This is the body of a ladle carriage, hanging under a 121 mm vertical post and holding a horizontal 60 mm tilt shaft. Along the shaft from the post's axis, the shaft's bearing housings, 125 mm in diameter, sit in 10 mm end plates whose outer faces are at -95 and 555 mm. The body's top must lie 80 mm above the shaft's axis, where the post and two 10 mm ribs beside it are welded on. A full ladle weighs 2.8 kN and hangs at -505 mm. A 7 mm control cable comes down the post's centre, runs back above the shaft and leaves through a groove in the shaft, under the rear bearing, and a fitter must be able to reach it by hand near 30 and 465 mm. Splashes and dust come from above. The yearly need is 40.

Room for the housings and the cable sizes this body, not strength. The ladle loads the rear bearing upward with about 1.9 kN, which bends the body at the post by 1.0 kN m. An S355 box tube, 160 high, 220 wide and 4 thick, sees only about 9 MPa of overall bending, even with its hand holes. The post bends the top wall more sharply, as it takes the ladle's whole moment there, 2.8 x 0.505 = 1.4 kN m. By the yield-line formula for a round tube on a box's face, the 4 mm wall bears about 2.8 kN m even without the ribs, so it holds.

Inside it is 152 high, so the 125 mm housings fit with 13.5 mm above and below, and 46 mm stay free above the shaft for the cable. Its width leaves 76 mm on each side of the shaft for a fitter's fingers. It is 630 mm long, the distance between the two end plates. Stockists do not usually keep this section, and 25 m a year is too little to have it rolled, so two channels are folded from 4 mm S355MC sheet and butt-welded along the middle of both sides.

The top has a single 20 mm hole, under the post, where a grommet protects the cable and no splash can enter. The openings a hand needs are in the underside: two 90 mm holes, at 30 and 465 mm, where the cable bends. Four M5 threads round each, on a 112 mm circle, hold a cover. In a 4 mm wall they have five turns, enough for a light lid.

The part in build123d (millimetres):

```python
"""Carriage tube. Along X; Y is up."""

import math
from build123d import *

def sin(angle):
    return math.sin(math.radians(angle))


def cos(angle):
    return math.cos(math.radians(angle))


CABLE_HOLE = 20
CARRIAGE = (160, 220, 4)
CARRIAGE_FRONT = -95
CARRIAGE_REAR = 555
END_T = 10
CARRIAGE_TOP = CARRIAGE[0] / 2  # heights from here on are from the tilt axis
CARRIAGE_HOLE = 90
CARRIAGE_HOLES = (30, 465)
CARRIAGE_COVER_PCD = 112


def box_section(height, width, wall, x):
    """A hollow section across X at x, high along Y; corners to EN 10219."""
    with BuildSketch(Plane.YZ.offset(x), mode=Mode.PRIVATE) as sketch:
        RectangleRounded(height, width, 2 * wall)
        RectangleRounded(height - 2 * wall, width - 2 * wall, wall, mode=Mode.SUBTRACT)
    return sketch.sketch


def ring_of(diameter, count, first=0):
    return [(diameter / 2 * cos(first + 360 * k / count), diameter / 2 * sin(first + 360 * k / count)) for k in range(count)]


def facing(point, normal, x_dir=None):
    """A place on a face: its z axis points out of the material."""
    return Location(Plane(origin=point, x_dir=x_dir, z_dir=normal))


def cut_holes(profile, spots):
    with BuildPart(mode=Mode.PRIVATE) as tool:
        with BuildSketch(Plane.XZ):
            Polygon((0, 2), (profile[0][0], 2), *profile, align=None)
        revolve(axis=Axis.Z)
    with Locations(*spots):
        add(tool.part, mode=Mode.SUBTRACT)


def holes(d, depth, spots):
    cut_holes([(d / 2, -depth), (0, -depth)], spots)


CARRIAGE_COVER_SCREWS = ring_of(CARRIAGE_COVER_PCD, 4, 45)

with BuildPart() as tube:
    extrude(box_section(*CARRIAGE, CARRIAGE_FRONT + END_T), CARRIAGE_REAR - CARRIAGE_FRONT - 2 * END_T, dir=(1, 0, 0))
    holes(CABLE_HOLE, CARRIAGE[2], [facing((0, CARRIAGE_TOP, 0), (0, 1, 0))])
    for x in CARRIAGE_HOLES:
        under = facing((x, -CARRIAGE_TOP, 0), (0, -1, 0), (1, 0, 0))
        holes(CARRIAGE_HOLE, CARRIAGE[2], [under])
        holes(5, CARRIAGE[2], [under * Pos(*point) for point in CARRIAGE_COVER_SCREWS])

result = tube.part
```
